- This bracket alone holds the rear cross-beam of a robot car under its deck.
- Datum: the corner between the beam's inner face and the deck's underside, on the car's centre line.
- Beam: 99 mm long and 4 mm thick, its top against the deck; M4 holes 13.5 mm below the deck, 9 mm to either side of the centre line.
- Deck: M4 holes 26.5 mm forward of the beam, also at ±9 mm.
- Spare holes should follow the construction set's 9 mm grid.
- Room under the deck: a screw head 4.7 mm across lies 10.5 mm forward and 17.5 mm to the right, and a hexagon standoff, 5.5 mm across flats, 37 mm forward on the centre line.
- Load: 10 N on the beam, up or down, when the car is handled.
- 2,000 a year; indoor use.

One bracket must keep a whole beam from twisting, so it is wide. The screw head under the deck allows 15.1 mm on that side; a width of 29 mm takes 14.5 of it. The foot is 32 mm long and stops short of the standoff.

Three holes across, at 9 mm pitch, give two rows in the upright and three in the foot. Four holes do the work, and the rest are spares.

Pushed up, the beam bears on the deck. Pushed down with 10 N at one end, it levers on the deck with the other, and the bracket carries up to 20 N. It hangs on deck screws 28.5 mm from the beam's middle plane. At their row 16.4 mm of width remains: 570 N mm on 16.4 × 4² / 6 = 44 mm³, or 13 MPa. That suits 4 mm ABS, with a 2 mm radius in the inner corner.

It is moulded with two slides and 0.5° of draft. The heel is bevelled by 3 mm, which keeps the corner from becoming a thick lump. At 2,000 a year the tool has only a modest case.

The model, in CadQuery:

```python
"""Large angle. The origin is the brief's datum; x is forward, y is down from the deck and z is to the car's left, so RIGHT points up here."""

import cadquery as cq

GRID = 9
GRID_HOLE = 4.2  # M4 clearance
LEAD_IN = 0.3
ANGLE_T, ANGLE_DRAFT = 4, 0.5
LARGE_ANGLE = (28, 32, 29, 2, 3)  # holds the rear beam
UPRIGHT_HOLES = (1.5 * GRID, 2.5 * GRID)
FOOT_HOLES = [ANGLE_T + (k + 0.5) * GRID for k in range(3)]


def angle_holes(size):
    """Holes of the upright and of the foot, each as distance from the corner and place across."""
    foot, width = size[1:3]
    count = int(width // GRID)
    across = [(k - (count - 1) / 2) * GRID for k in range(count)]
    return [(a, z) for a in UPRIGHT_HOLES for z in across], [(a, z) for a in FOOT_HOLES if a < foot for z in across]


size = LARGE_ANGLE

upright, foot, width, root, heel = size
in_upright, in_foot = angle_holes(size)

part = (
    cq.Workplane("XY")
    .moveTo(-1, heel + 1)
    .lineTo(heel + 1, -1)
    .lineTo(foot, -1)
    .lineTo(foot, ANGLE_T)
    .lineTo(ANGLE_T + root, ANGLE_T)
    .tangentArcPoint((ANGLE_T, ANGLE_T + root), relative=False)
    .lineTo(ANGLE_T, upright)
    .lineTo(-1, upright)
    .close()
    .extrude(width / 2, both=True, taper=ANGLE_DRAFT)
)
part = part.intersect(
    cq.Workplane("XY").box(2 * foot, 2 * upright, 2 * width, centered=(False, False, True))
)
part = (
    part.copyWorkplane(cq.Workplane("ZY"))
    .pushPoints([(z, y) for y, z in in_upright])
    .cskHole(GRID_HOLE, GRID_HOLE + 2 * LEAD_IN, 90, depth=ANGLE_T + 0.2)
)
part = (
    part.copyWorkplane(cq.Workplane("XZ"))
    .pushPoints(in_foot)
    .cskHole(GRID_HOLE, GRID_HOLE + 2 * LEAD_IN, 90, depth=ANGLE_T + 0.2)
)

result = part
```
